Each drive wheel of a 3.2 kg floor robot hangs on a swinging arm that carries its motor and gears. The origin is the wheel's axis; z = 0 is the face that the motor is screwed to, and +z points outward.

- Motor: 55.2 mm ahead, 24.4 mm across, 30.8 long toward -z, two M2.5 screws 17 apart.
- The arm swings 28 degrees about the motor's axis, in split seats at z -0.4 to -3.4 (28.3 mm bore) and -21.3 to -23.8 (27.9 mm).
- Gears turn at z 2.2 to 10.4, with tip radii of 19.0 at the wheel's axis, 14.8 on a 3 mm pin 23.2 ahead, and 11.4 on a 2 mm pin 41.2 ahead. A screwed cover closes them at z 10.6.
- The wheel's shaft runs in a 688 bearing at z -5 to 0, inside a hub recess of 21.6 mm, and on the cover at z 8.6.
- The wheel carries 14 N at z -10; stall torque is 0.9 N m.
- 100,000 a year, half for each side.

Since the arm swings about its motor, I let a sleeve round the motor be the pivot. It is 28 mm outside, 24.6 inside and 24 long, so it reaches both seats. It narrows by 0.6 degrees, to suit their two bores, and draws from the mould without a slide.

The rest is a tray, injection moulded in ABS, with a 2 mm floor and 1.7 mm walls that follow the gears. The pins are pressed into seats 1.7 mm deep in the floor. Four bosses for the cover's screws stand in the corners between the gear circles, where they cost no width.

The bearing sits in a boss 19.8 mm across, which fits the hub's recess, and stops against a 13 mm hole. With the wheel overhung it carries 14 x 18.6 / 11.1 = 23 N, little for its size.

Everything is symmetrical about the line through the axes. Turned over, the same arm fits the other side, so one mould makes both.

The model, in build123d:

```python
"""Wheel arm."""

import math
from build123d import *

def polar(r, angle, about=(0, 0)):
    return about[0] + r * math.cos(math.radians(angle)), about[1] + r * math.sin(math.radians(angle))


def heading(a, b):
    return math.degrees(math.atan2(b[1] - a[1], b[0] - a[0]))


SIDES = 1, -1
PLATE = 2
DRAFT = 0.6
LEAN = math.tan(math.radians(DRAFT))
PIN_PRESS = 0.03
TIGHT = 0.09
LEAD_IN, SMALL_LEAD_IN = 0.4, 0.3  # chamfers on bearing seats, and on the bores for pins and shafts
CLEAR = 2.9
SMALL_BOSS = 4.6
SMALL_PILOT = 1.75
PINION, FIRST_WHEEL, FIRST_PINION = (0.5, 12, 0.3), (0.5, 44, -0.3), (0.6, 12, 0.3)
SECOND_WHEEL = (0.6, 48, -0.3)
SECOND_PINION = (0.8, 12, 0.3)
WHEEL_GEAR, MOP_GEAR, ROLLER_GEAR, BRUSH_GEAR = [(0.8, count, -0.3) for count in (46, 44, 32, 24)]
FIRST_PIN = 2
SECOND_PIN = 3
PIN_SHOULDER = 0.3
CASE_RIM = 10.6
CASE_WALL = 1.7
GEAR_ROOM = 0.5
MOTOR_SCREW_R, ROLLER_MOTOR_SCREW_R = 8.5, 8


def apart(a, b):
    return a[0] * (a[1] + b[1]) / 2


def tip(gear):
    return gear[0] * (gear[1] / 2 + 1 + gear[2])


def train(output, headings):
    """Centres of motor, first gear, second gear and output; the output lies at the origin."""
    second = polar(apart(output, SECOND_PINION), headings[0])
    first = polar(apart(SECOND_WHEEL, FIRST_PINION), headings[1], second)
    return [polar(apart(FIRST_WHEEL, PINION), headings[2], first), first, second, (0, 0)]


WHEEL_TRAIN = train(WHEEL_GEAR, (180, 180, 180))
PIVOT = WHEEL_TRAIN[0]
ARM_SCREWS = [(x, side * y) for x, y in ((-35.2, 13), (-15.2, 15.8)) for side in SIDES]
SLEEVE_R = 14
SLEEVE_LENGTH = 24


def level(z):
    return Plane.XY.offset(z)


def on(where):
    return where if isinstance(where, Plane) else level(where)


def discs(where, d, places=((0, 0),), bore=0):
    with BuildSketch(on(where)) as sketch:
        with Locations(*places):
            Circle(d / 2)
            if bore:
                Circle(bore / 2, mode=Mode.SUBTRACT)
    return sketch.sketch


def outline(where, points, r=0):
    clockwise = sum(a[0] * b[1] - a[1] * b[0] for a, b in zip(points, [*points[1:], points[0]])) < 0
    with BuildSketch(on(where)) as sketch:
        Polygon(*(points[::-1] if clockwise else points), align=None)
        if r:
            fillet(sketch.vertices(), r)
    return sketch.sketch


def lobes(z, circles, more=0):
    """One face for each circle (centre, radius); they overlap, and join when extruded."""
    return [discs(z, 2 * (r + more), [centre]).face() for centre, r in circles]


def seat(d, foot, way, depth=5, outside=False):
    """Section of a bearing seat that opens toward way: a straight land at its foot, then draft, then a chamfer."""
    opens, land = -1 if outside else 1, 2.9
    r = (d - opens * TIGHT) / 2
    mouth = r + opens * (depth - land) * 2 * LEAN
    return outline(Plane.XZ, [(0, foot), (r, foot), (r, foot + way * land), (mouth, foot + way * (depth - LEAD_IN)), (mouth + opens * LEAD_IN, foot + way * depth), (0, foot + way * depth)])


def bore(d, mouth, end, both=False):
    """Section of a straight bore with a chamfer at its mouth, or at both ends."""
    r, step = d / 2, math.copysign(SMALL_LEAD_IN, end - mouth)
    far = [(r, end - step), (r + SMALL_LEAD_IN, end)] if both else [(r, end)]
    return outline(Plane.XZ, [(0, mouth), (r + SMALL_LEAD_IN, mouth), (r, mouth + step), *far, (0, end)])


def motor_screws(centres, r=MOTOR_SCREW_R):
    return [polar(r, heading(*centres[:2]) + 90 * side, centres[0]) for side in SIDES]


def gear_room(centres, output):
    """Circles that the gears and the motor's screw heads need."""
    three_stages = len(centres) == 4
    wheels = (FIRST_WHEEL, SECOND_WHEEL, output) if three_stages else (SECOND_WHEEL, output)
    screws = motor_screws(centres, MOTOR_SCREW_R if three_stages else ROLLER_MOTOR_SCREW_R)
    return [(centres[0], 6.2 if three_stages else 7), *[(c, 3.1) for c in screws], *[(c, tip(wheel) + GEAR_ROOM) for c, wheel in zip(centres[1:], wheels)]]


def pins(centres):
    return list(zip(centres[-2:0:-1], (SECOND_PIN, FIRST_PIN)))


def pin_seat(d, mouth, shoulder):
    return revolve(bore(d - PIN_PRESS, mouth, shoulder), Axis.Z, mode=Mode.PRIVATE)


def gear_case(centres, output, bosses=(), ears=(), ear_hole=CLEAR):
    """A tray that carries the motor on its back and the gears' pins in its floor."""
    room = gear_room(centres, output)
    with BuildPart() as case:
        extrude(lobes(0, room, CASE_WALL), CASE_RIM, taper=1)
        if bosses:
            extrude(discs(0, SMALL_BOSS, bosses), CASE_RIM, taper=1)
            extrude(discs(CASE_RIM, SMALL_PILOT, bosses), PLATE - CASE_RIM, taper=DRAFT, mode=Mode.SUBTRACT)
        for ear in ears:
            centre = min(room, key=lambda circle: math.dist(circle[0], ear) - circle[1])[0]
            with BuildSketch():
                SlotCenterPoint(((centre[0] + ear[0]) / 2, (centre[1] + ear[1]) / 2), ear, ear_hole + 3.4)
                add(discs(0, ear_hole, [ear]), mode=Mode.SUBTRACT)
            extrude(amount=PLATE)
        extrude(lobes(PLATE, room), CASE_RIM, taper=-1, mode=Mode.SUBTRACT)
        extrude(lobes(0, [(centres[0], 3.25), *[(c, 1.35) for c, _ in room[1:3]], *[(c, d / 2 - 0.4) for c, d in pins(centres)]]), PLATE, mode=Mode.SUBTRACT)
        for centre, d in pins(centres):
            add(pin_seat(d, PLATE, PIN_SHOULDER).moved(Pos(*centre)), mode=Mode.SUBTRACT)
    return case.part


with BuildPart() as arm:
    add(gear_case(WHEEL_TRAIN, WHEEL_GEAR, bosses=ARM_SCREWS))
    with BuildSketch():
        add(discs(0, 2 * SLEEVE_R + 2.6, [PIVOT]))
        add(lobes(0, gear_room(WHEEL_TRAIN, WHEEL_GEAR), 0.5), mode=Mode.SUBTRACT)
    extrude(amount=PLATE)
    extrude(discs(0, 2 * SLEEVE_R, [PIVOT], bore=24.6), -SLEEVE_LENGTH, taper=DRAFT)  # the arm swings on this sleeve round its motor
    extrude(discs(0, 19.8), -5, taper=2)
    revolve(seat(16, 0, -1), Axis.Z, mode=Mode.SUBTRACT)  # seat for bearing 688
    extrude(discs(0, 13), PLATE, mode=Mode.SUBTRACT)

result = arm.part
```
